Along both ends of a crane trolley we want a ledge where a fitter in a harness can stand, and from which no tool rolls into the bunker below.

Datum: the top of the trolley's two side sills, and the middle between them. The sill tops are 260 mm wide with their centrelines 2,000 mm to each side. Four brackets, 8 mm thick and level with the sill tops, stand at 600 and 1,800 mm to each side. Square railing posts of 50 mm are fixed at the brackets against the ledge's outer edge. The toe guard must be at least 100 mm high.

Load: one person with tools, 1.5 kN. Outdoor-grade corrosion protection. Two per trolley, 60 a year.

Floor and toe guards can be one piece: a 5 mm mild steel sheet, laser-cut and bent up once along each long edge. The upturns stand 108 mm above the floor, so they meet the 100 mm asked, and they also work as the ledge's beams.

Brackets are up to 1,200 mm apart. With 1.5 kN between them the moment is 0.45 kN·m, and the U-section sees about 12 MPa at the tops of the upturns. The inner edge needs its upturn as much as the outer one. The trolley is open to the bunker beside it, and a tool could roll off a plain edge, which has no toe guard at all where at least 100 mm is asked. A plain edge would also give more underfoot. The ends lie over the sills and are drawn open, so that water runs out. But a tool can roll out there too, past the sill's outer edge: the ends as drawn have no toe guard. Before the ledge is used, a 5 mm flat, 98 mm high, must be welded between the upturns at each end, 10 mm above the floor. Its top is then level with theirs, at 108 mm, and water still runs out under it.

The ledge is 420 mm wide and 4,260 mm long, which carries it to the outer edges of both sill tops, where it is welded as well as to the brackets. The bends' inner radius is 8 mm.

The part in build123d (millimetres):

```python
"""Trolley step.

y is up from the sill tops, and z runs along the ledge from the middle between the sills; x = 0 is the ledge's outer face, and its floor lies toward -x. Both long edges are bent up as toe guards.
"""

import math
from collections import namedtuple
from build123d import *

SPAN = 28500
JOINT_GRIND = 0.4  # comes off a joint face after welding
SADDLE_R = 140
SADDLE_W = 300
SADDLE_T = 4
GIRDER_LOW = -250
FLANGE_W = 500
FLANGE_T = 20
WEB_LOW = GIRDER_LOW + FLANGE_T
KNEE_X, KNEE_ANGLE, KNEE_R = 13450, 35, 60
BOTTOM_L = 5500
MIDDLE_PLATES = 3
FLANGE_SPLICE = MIDDLE_PLATES * BOTTOM_L / 2
WALK_EDGE = 1200
WALK_Z = 795
WALK_T = 5
FASCIA_TOP = 1130
WALK_L = 5760
BEAM_FACE = 160
JOINT_T = 20
PAD_T = 30 - JOINT_GRIND
JOINT_X = SPAN / 2 - BEAM_FACE - PAD_T - 2 * JOINT_T
SILL_TOP = 1772
BOLSTER_H = 250
FRAME_H = 350
DECK_T = 12
DECK = SILL_TOP + BOLSTER_H + FRAME_H + DECK_T
STEP_W = 420
STEP_L = 4260
HOIST_X, DRUM_SPREAD, HOIST_Z = 150, 900, DECK + 540
DRUM_XS = (HOIST_X - DRUM_SPREAD / 2, HOIST_X + DRUM_SPREAD / 2)
Stage = namedtuple("Stage", "pinion wheel start width")  # pitch diameters, and the place along the shafts
FAST = Stage(92, 512, -140, 100)
SLOW = Stage(126, 900, -30, 160)
LAY_X = DRUM_XS[0] - (SLOW.pinion + SLOW.wheel) / 2
MOTOR_X = LAY_X - (FAST.pinion + FAST.wheel) / 2
SHAFT_GUARD_R = 235
SHAFT_GUARD_T = 2
SHAFT_GUARD_X = MOTOR_X + 10
SHAFT_GUARD_Z = HOIST_Z + 100
SHAFT_GUARD_L = 2030
SHAFT_FOOT_T = 6
SHELL = ((260, 95), 3, [500, (700, 50), 240, (150, 35), 160, (720, 49), 770])
BACK = ((260, 45), 1, [560, (850, 52), 300, (150, 33), 170, (900, 28), 710])
SHELL_T = 12
STRAP_W = 224
TANK_FLATS = 920
TANK_LOW = 1980
TANK_TOP = 2600
TANK_T = 12
TANK_R = 36
COLUMN_D = 660
GUARD_D = 152
GUARD_T = 4
GUARD_L = 650
HATCH_HALF = 22
HATCH_H = 440
HATCH_T = 4
HATCH_LAP = 4


def sin(a):
    return math.sin(math.radians(a))


def cos(a):
    return math.cos(math.radians(a))


def tan(a):
    return math.tan(math.radians(a))


def polar(r, a, centre=(0, 0)):
    return centre[0] + r * cos(a), centre[1] + r * sin(a)


def leg_length(leg, t, k=0.5):
    return math.radians(leg[1]) * (leg[0] + k * t) if isinstance(leg, tuple) else leg


def along(course, t, way, out=0):
    """Point and heading at that way along the middle of a bent plate of thickness t, `out` from its inner face."""
    spot, heading, legs = course
    for k, leg in enumerate(legs):
        run = way if k == len(legs) - 1 else min(way, leg_length(leg, t))
        if isinstance(leg, tuple):
            centre = polar(leg[0], heading + 90, spot)
            heading += leg[1] * run / leg_length(leg, t)
            spot = polar(leg[0], heading - 90, centre)
        else:
            spot = polar(run, heading, spot)
        way -= run
    return polar(out, heading - 90, spot), heading


def trace(course, t, out):
    """Draws the line that lies `out` from a course, and gives its ends."""
    way = 0
    for leg in course[2]:
        a, b, c = (along(course, t, way + f * leg_length(leg, t), out)[0] for f in (0, 0.5, 1))
        ThreePointArc(a, b, c) if isinstance(leg, tuple) else Line(a, c)
        way += leg_length(leg, t)
    return along(course, t, 0, out)[0], c


Bent = namedtuple("Bent", "course t width")
KNEE_BACK = KNEE_R * tan(KNEE_ANGLE / 2)
TANK_FLAT = (TANK_FLATS - 2 * TANK_T - 2 * TANK_R) * tan(30)
SHAFT_GUARD_LEG = SHAFT_GUARD_Z - DECK - SHAFT_FOOT_T
BENT = {
    "bottom_flange_end": Bent(((FLANGE_SPLICE, WEB_LOW), 0, [KNEE_X - FLANGE_SPLICE - KNEE_BACK, (KNEE_R, KNEE_ANGLE),
                              (JOINT_X - KNEE_X - FLANGE_T * sin(KNEE_ANGLE) - 0.2) / cos(KNEE_ANGLE) - KNEE_BACK]), FLANGE_T, FLANGE_W),
    "walkway_plate": Bent(((WALK_T - WALK_EDGE, FASCIA_TOP), -90, [FASCIA_TOP - WALK_Z - 8, (8, 90), WALK_EDGE - WALK_T - 8 - 255]), WALK_T, WALK_L),
    "trolley_step": Bent(((WALK_T - STEP_W, WALK_T + 8 + 100), -90, [100, (8, 90), STEP_W - 2 * (WALK_T + 8), (8, 90), 100]), WALK_T, STEP_L),
    "end_saddle": Bent(((SADDLE_R - SADDLE_T, -40), 90, [40, (SADDLE_R - SADDLE_T, 180), 40]), SADDLE_T, SADDLE_W),
    "tank_half": Bent(((TANK_FLATS / 2 - TANK_T, 0), 90, [TANK_FLAT / 2, (TANK_R, 60), TANK_FLAT, (TANK_R, 60), TANK_FLAT, (TANK_R, 60), TANK_FLAT / 2]),
                      TANK_T, TANK_TOP - TANK_LOW),
    "rod_guard": Bent((polar(GUARD_D / 2 - GUARD_T, -89), 1, [(GUARD_D / 2 - GUARD_T, 178)]), GUARD_T, GUARD_L),
    "shaft_guard": Bent(((SHAFT_GUARD_X + SHAFT_GUARD_R, DECK + SHAFT_FOOT_T), 90, [SHAFT_GUARD_LEG, (SHAFT_GUARD_R, 180), SHAFT_GUARD_LEG]), SHAFT_GUARD_T, SHAFT_GUARD_L),
    "hatch": Bent((polar(COLUMN_D / 2, -HATCH_HALF - 2 * HATCH_LAP), 90 - HATCH_HALF - 2 * HATCH_LAP, [(COLUMN_D / 2, 2 * HATCH_HALF + 4 * HATCH_LAP)]), HATCH_T, HATCH_H + 60),
    "tine_back": Bent(BACK, SHELL_T, STRAP_W),
    "tine_shell": Bent(SHELL, SHELL_T, 800),
}


def bent_section(plate):
    with BuildSketch() as strip:
        with BuildLine():
            for a, b in zip(trace(plate.course, plate.t, 0), trace(plate.course, plate.t, plate.t)):
                Line(a, b)
        make_face()
    return strip.sketch


name = "trolley_step"

with BuildPart() as piece:
    extrude(bent_section(BENT[name]).moved(Pos(Z=-BENT[name].width / 2)), BENT[name].width, dir=(0, 0, 1))

result = piece.part
```
